This part carries a small rotary axis on a CNC table with T-slots at 45 mm pitch for M8 bolts, which may run along or across the spindle. Measured from the table and from the part's centre under the spindle, a bearing block 70 wide and 80 long sits 19 mm up, with M6 threads 32 mm apart across and 50 along that take 13 mm of screw; a flat plate stands 40 mm behind the centre, a motor comes as near as 53 mm on one side, and a cable-tie mount sits 20 mm up, its M3 screw entering 6 mm at 47 mm toward the motor and 5 mm toward the plate. Cuts of 250 N act 176 mm ahead of the centre, among dry chips, and 1,000 are needed a year.

The part has to hold the block square to the table and leave the bolts within reach. It is milled from 6061 flat bar, 106 x 80 x 20 mm, and anodised.

A channel 1 mm deep and 70.05 wide lines the block up with the foot's edges. Four M6 screws come from below, with their heads sunk in 7 mm counterbores so that the underside stays flat. That leaves 12 mm of metal under each head.

The four table slots are 9 mm wide and open at the sides, so bolts in T-slots that run across the spindle can slide in from the free side. On the motor's side they go in from above. Their round ends are centred 44 mm from the middle. A bolt at 45 mm leaves its 13 mm head 3.5 mm clear of the block.

An upward cut gives 250 x 0.216 = 54 N m about the rear edge. The front two bolts, 62.5 mm from it, take about 430 N each, which is little for M8.

The tie mount's M3 hole has 7 mm of thread and is made from the same side as the channel.

CAD program (CadQuery, mm):

```python
"""Foot."""

import cadquery as cq

FOOT_W, FOOT_T = 106, 20
BLOCK_W = 70
BLOCK_L = 80
TABLE_SLOT, TABLE_BOLTS = 9, (88, 45)  # open slots for M8 table bolts
FOOT_SCREWS = (32, 50)
M6_CLEAR, M6_HEAD_SEAT = 6.6, (11, 7)
BED_Z = FOOT_T - 1  # floor of the channel that lines the block up with the edges of the foot
TAPS = {3: (2.5, 7, 10), 5: (4.2, 8, 8), 6: (5, 15, 19), 8: (6.8, 15, 20)}  # core, thread depth, drilled depth
PLAY = 0.05
MOTOR_X = 102
MOTOR_W = 86
MOUNT_W = 10
GAP_X = (BLOCK_W / 2 + MOTOR_X - MOTOR_W / 2) / 2
MOUNT_HOLE = (GAP_X, MOUNT_W / 2, FOOT_T)


def tapped(points, size):
    core, thread, depth = TAPS[size]
    return points.cboreHole(core, size, thread, depth)


foot = (
    cq.Workplane("XY")
    .box(FOOT_W, BLOCK_L, FOOT_T, centered=(True, True, False))
    .faces(">Z")
    .workplane()
    .rarray(FOOT_W, TABLE_BOLTS[1], 2, 2)
    .slot2D(FOOT_W - TABLE_BOLTS[0] + TABLE_SLOT, TABLE_SLOT)
    .cutThruAll()
    .faces(">Z")
    .workplane()
    .rect(BLOCK_W + PLAY, BLOCK_L)
    .cutBlind(BED_Z - FOOT_T)
    .faces("<Z")
    .workplane()
    .rarray(*FOOT_SCREWS, 2, 2)
    .cboreHole(M6_CLEAR, *M6_HEAD_SEAT)
)
foot = tapped(foot.copyWorkplane(cq.Workplane("XY")).pushPoints([MOUNT_HOLE]), 3)

result = foot
```
